- Joins the turntable of a six-axis arm to its second joint, J2, and houses J2's motor. 1,500 a year, indoors.
- Datum: J1 axis at the mounting face; x forward, y left, z up.
- Turntable: 136 mm across, top at z 281, with an 80 mm spigot 3.5 high. Twelve M4 screws come from below on a 126 mm circle, first at 15°; 4 mm dowel at 0°.
- J2 reducer: axis along y at x 100, z 412. Its 115 mm flange seats at y -79, facing right; body 90 mm, twelve M4 on 102 mm from straight ahead, a 6 mm dowel 15° above that.
- Motor: 60 mm square, axis at x 32, z 351, from y -26 to 76, put in from the left. Four M4 hold its plate at y -30: 12 behind and 27 ahead of the axis toward J2, 41 to each side.
- The lower arm turns past at y -78, outside a 135 mm circle round J2. Its motor pod reaches across to y 54, no nearer to J2's axis than 116 mm. It swings down behind this part as the arm leans back: 65° in use, and 75° at the end of a blow on the stop. There the pod's near end, 47.6 mm in radius at y 0, is centred at x -66, z 421.
- A 7 mm harness enters along J1 and leaves along J2.
- A gauge with two pins sets each joint's zero across its seam, in holes 2 mm wide and 5 deep. For J1 they look back at x -76, y 0: the base's at z 252, this part's at z 268. For J2 they look forward and down at 45°, 76.5 mm from its axis: this part's at y -70, the lower arm's at y -90.
- Loads: 215 N m overturning in use; 650 N m about J2 when it hits its stop.

The part has to lead a moment from a level axis down to an upright one, with a motor inside. A hollow body does both, so I cast it in A356: a die for the outside, a sand core for the inside, and a T6 treatment before milling. It starts 152 mm round at the foot and leans forward into a barrel about J2.

Walls are 8 mm, and 13 under the reducer's seat. The left side is open from a rim at y 62, which lets the motor in; a cover closes it. The right side is flat at y -76.5, 1.5 mm clear of the lower arm, and only the reducer's seat stands out further.

At the foot, 650 N m on twelve screws pulls the worst one with 4 x 650 / (12 x 0.126) = 1.7 kN, which a high-strength M4 bears. A skirt hangs down round the turntable and hides nearly all of it. Seats and motor bosses have 1.5 mm of stock for the mill.

The part in CadQuery (millimetres):

```python
"""Shoulder."""

import math
import cadquery as cq

J2_X = 100
J2_Z = 412
DRAFT, STOCK, ROUND = 1.5, 1.5, 0.552  # STOCK: left on cast faces for the mill; ROUND: the fullness at which an oval is a circle
SHOULDER_Z, SHOULDER_FLAT, SHOULDER_EDGE, SHOULDER_WALL = 261.5, -76.5, 5, 8
SHOULDER_ROWS = [  # rear and front point (x, z); width to the right and left; fullness front right, rear right and left; draft
    ((-76, SHOULDER_Z), (76, SHOULDER_Z), 76, 76, ROUND, ROUND, ROUND, 0),
    ((-75, 285), (77, 273), 77, 76, 0.57, 0.55, 0.55, 0),
    ((-66, 325), (87, 292), 86, 79, 0.72, 0.55, 0.6, 0.5),
    ((-43, 371), (106, 313), 106, 85, 0.9, 0.62, 0.78, 1),
    ((-7, 415), (126, 332), 145, 88, 0.98, 0.84, 0.96, DRAFT),
    ((26, 449), (141, 344), 180, 87, 1, 0.96, 1, DRAFT),
    ((J2_X - 53, J2_Z + 57), (J2_X + 53, J2_Z - 57), 200, 86, 1, 1, 1, DRAFT)]
ARM_J2_D = 150
SHOULDER_STEP = 290
LIP = 3
COVER_RIM, COVER_SCREWS = 62, [(139, 466, 54), (23, 431, 135), (144, 361, -45), (-35, 303, 175)]  # x, z, and the way to the wall
REDUCER_OD, REDUCER_PCD, REDUCER_SCREWS, REDUCER_M, REDUCER_BODY, REDUCER_INN = 115, 102, 12, 4, 90, -33.5
J2_SEAT = -79
SEAT_WALL = 13
LEAD_IN = 0.5
DOWEL_TIGHT = 0.03  # stock reamers for pressed dowels are so much under size
STOP_ANGLE, STOP_PIN, STOP_SUNK = 15, 6, 7
ZERO_PIN = (2, 5)
TABLE_D = 136
TABLE_TOP = 281
TABLE_SPIGOT = 80
TABLE_PCD = 126
TABLE_SCREWS = 12
BELT_PITCH, BELT_TEETH, SMALL_TEETH, LARGE_TEETH = 5, 65, 20, 36
DRIVE_ANGLE, DRIVE_OVER, PULLEY_MIDDLE = 42, 13, 6.5
MOTOR_PLATE_T = 4
MAIN_SLOTS = [(-12, 41), (-12, -41), (27, 41), (27, -41)]
SHOULDER_SCREW = ((-48.5, 0, 361), 30)  # on the link's back: the seat, and how far it looks up
SHOULDER_SPOT = (11, -66, 427)  # a second seat, which looks the same way
SPARE_HOLE = ((146, -63, 473), (0.6, 0, 0.8))  # M3, for the user's fittings: place and way out
PITCHES = {3: 0.5, 4: 0.7}

X, Y, Z = cq.Vector(1, 0, 0), cq.Vector(0, 1, 0), cq.Vector(0, 0, 1)


def slope(degrees):
    return math.tan(math.radians(degrees))


def polar(r, degrees, about=(0, 0)):
    return about[0] + r * math.cos(math.radians(degrees)), about[1] + r * math.sin(math.radians(degrees))


def quarter(centre, u, v, full, draft=0):
    lean = u.normalized() * (slope(draft) * full * v.Length)
    return cq.Edge.makeBezier([centre + u, centre + u + v * full - lean, centre + v + u * full, centre + v])


def oval(centre, u, right, left, fullness, draft=0, half=False):
    """A link's section: u to both sides of the centre, and right and left across. half: only the side toward u."""
    pairs = ((u, right), (u, left), (-u, right), (-u, left))
    edges = [quarter(centre, a, b, full, draft) for (a, b), full in zip(pairs, fullness)]
    if half:
        edges = edges[:2] + [cq.Edge.makeLine(centre + right, centre + left)]
    return cq.Wire.assembleEdges(edges)


def shoulder_section(row, inset, half=False):
    rear, front = (cq.Vector(x, 0, z) for x, z in row[:2])
    u = (front - rear) * 0.5
    return oval(rear + u, u - u.normalized() * inset, Y * (inset - row[2]), Y * (row[3] - inset),
                (row[4], row[6], row[5], row[6]), row[7], half)


def rod(d, at, way, length, draft=0):
    """A round feature that starts at a point; d holds at the start, and narrows by the draft."""
    if draft:
        return cq.Solid.makeCone(d / 2, d / 2 - length * slope(draft), length, cq.Vector(at), way)
    return cq.Solid.makeCylinder(d / 2, length, cq.Vector(at), way)


def block(xs, ys, zs):
    size = [b - a for a, b in (xs, ys, zs)]
    return cq.Workplane("XY").box(*size, centered=False).translate((xs[0], ys[0], zs[0]))


def ring(d, count, first=0):
    return [polar(d / 2, first + 360 * k / count) for k in range(count)]


def tap(plane, points, d, depth):
    """Threaded holes along a plane's normal, with the tap drill's run-out."""
    pitch = PITCHES[d]
    return (cq.Workplane(plane)
            .pushPoints(points).circle(d / 2).extrude(depth)
            .pushPoints(points).circle((d - pitch) / 2).extrude(depth + 3 * pitch))


def pilot_bore(d, at, way, depth):
    return cq.Workplane(obj=rod(d, at, way, depth)).union(
        cq.Workplane(obj=rod(d + 2 * LEAD_IN, at, way, 2 * LEAD_IN, 45)))


def centres():
    """The distance between the pulleys at which the belt is taut."""
    r1, r2 = (teeth * BELT_PITCH / math.tau for teeth in (SMALL_TEETH, LARGE_TEETH))
    free = BELT_TEETH * BELT_PITCH - math.pi * (r1 + r2)
    return (free + math.sqrt(free ** 2 - 8 * (r2 - r1) ** 2)) / 4


def shoulder_form(inset=0):
    body = cq.Solid.makeLoft([shoulder_section(row, inset) for row in SHOULDER_ROWS])
    axis = cq.Vector(J2_X, 0, J2_Z)
    head = cq.Solid.revolve(shoulder_section(SHOULDER_ROWS[-1], inset, half=True), [], 180, axis, axis - Y)
    return (cq.Workplane(obj=body)
            .union(cq.Workplane(obj=head))
            .cut(block((-200, 300), (-300, SHOULDER_FLAT + inset), (200, 600))))


SEAT = cq.Vector(J2_X, J2_SEAT, J2_Z)

# The tops of the J2 motor's bosses; x runs toward the driven pulley
motor_x, motor_z = polar(-centres(), DRIVE_ANGLE, (J2_X, J2_Z))
motor_y = J2_SEAT - REDUCER_INN + PULLEY_MIDDLE + DRIVE_OVER - MOTOR_PLATE_T
toward_x, toward_z = polar(1, DRIVE_ANGLE)
MOTOR = cq.Plane((motor_x, motor_y, motor_z), (toward_x, 0, toward_z), (0, -1, 0))

# Outside
outside = (
    shoulder_form()
    .faces("|Y").edges().fillet(SHOULDER_EDGE)
    .union(cq.Workplane(obj=rod(ARM_J2_D, (J2_X, SHOULDER_FLAT + SHOULDER_WALL, J2_Z), -Y, SHOULDER_WALL, 2)))
    .union(cq.Workplane(obj=rod(REDUCER_OD + 1 + 2 * STOCK * slope(2), SEAT, Y, 10, -2)))
    .cut(block((-100, 200), (COVER_RIM, 100), (SHOULDER_STEP, 520)))
)

# Core, carried straight out through the cover's rim
core = shoulder_form(SHOULDER_WALL).intersect(
    block((-200, 300), (-100, COVER_RIM - LIP), (SHOULDER_STEP + STOCK, 600)))
opening = cq.Solid.extrudeLinear(core.faces(">Y").val(), Y * (LIP + 1))
core = core.union(cq.Workplane(obj=opening))

# A boss for each cover screw
for x, z, toward in COVER_SCREWS:
    core = core.cut(
        cq.Workplane("XZ", origin=(0, COVER_RIM + 4, 0))
        .center(*polar(10, toward, (x, z)))
        .slot2D(30, 10, toward)
        .extrude(17))

# Motor bosses and the wall behind the J2 seat
for at in MAIN_SLOTS:
    core = core.cut(cq.Workplane(obj=rod(11 + 2 * STOCK * slope(1), MOTOR.toWorldCoords(at), -Y, 46, -1)))
core = core.cut(cq.Workplane(obj=rod(REDUCER_OD + 1, SEAT, Y, SEAT_WALL)))

shoulder = outside.cut(core)

# Turntable: seat, pilot bore, screws and dowel
table = cq.Plane((0, 0, TABLE_TOP), (1, 0, 0), (0, 0, 1))
shoulder = (
    shoulder
    .cut(cq.Workplane(obj=rod(TABLE_D + 1, (0, 0, SHOULDER_Z), Z, TABLE_TOP - SHOULDER_Z)))
    .cut(pilot_bore(TABLE_SPIGOT, (0, 0, TABLE_TOP), Z, 12))
    .cut(tap(table, ring(TABLE_PCD, TABLE_SCREWS, 180 / TABLE_SCREWS), 4, 12))
    .cut(cq.Workplane(obj=rod(4, (TABLE_PCD / 2, 0, TABLE_TOP), Z, 7)))
)

# J2 reducer: pilot bore, bolt ring and the dowel that clocks it
dowel_x, dowel_z = polar(REDUCER_PCD / 2, STOP_ANGLE, (J2_X, J2_Z))
shoulder = (
    shoulder
    .cut(pilot_bore(REDUCER_BODY, SEAT, Y, SEAT_WALL + 1))
    .cut(tap(cq.Plane(SEAT, X, Y), ring(REDUCER_PCD, REDUCER_SCREWS), REDUCER_M, SEAT_WALL + 1.5))
    .cut(cq.Workplane(obj=rod(STOP_PIN - DOWEL_TIGHT, (dowel_x, J2_SEAT, dowel_z), Y, STOP_SUNK + 0.5)))
)

# Cover screws and J2 motor screws
rim = cq.Plane((0, COVER_RIM, 0), (1, 0, 0), (0, -1, 0))
shoulder = (
    shoulder
    .cut(tap(rim, [(x, z) for x, z, _ in COVER_SCREWS], 4, 8))
    .cut(tap(MOTOR, MAIN_SLOTS, 4, 8.5))
)

# Spare screws and their seats
lift_x, lift_z = polar(1, SHOULDER_SCREW[1])
spare_up = cq.Vector(-lift_x, 0, lift_z)
for at in (SHOULDER_SCREW[0], SHOULDER_SPOT):
    shoulder = (
        shoulder
        .cut(cq.Workplane(obj=rod(10, at, spare_up, 3.5)))
        .cut(tap(cq.Plane(at, Y, -spare_up), [(0, 0)], 4, 9)))

# Zero holes and the hole for fittings
zero_up = cq.Vector(1, 0, -1).normalized()
zero_at = cq.Vector(J2_X, -70, J2_Z) + zero_up * 76.5
shoulder = (
    shoulder
    .cut(cq.Workplane(obj=rod(ZERO_PIN[0], zero_at, -zero_up, ZERO_PIN[1])))
    .cut(cq.Workplane(obj=rod(ZERO_PIN[0], (-76, 0, 268), X, ZERO_PIN[1])))
    .cut(tap(cq.Plane(SPARE_HOLE[0], Y, -cq.Vector(*SPARE_HOLE[1])), [(0, 0)], 3, 10.5))
)

result = shoulder
```
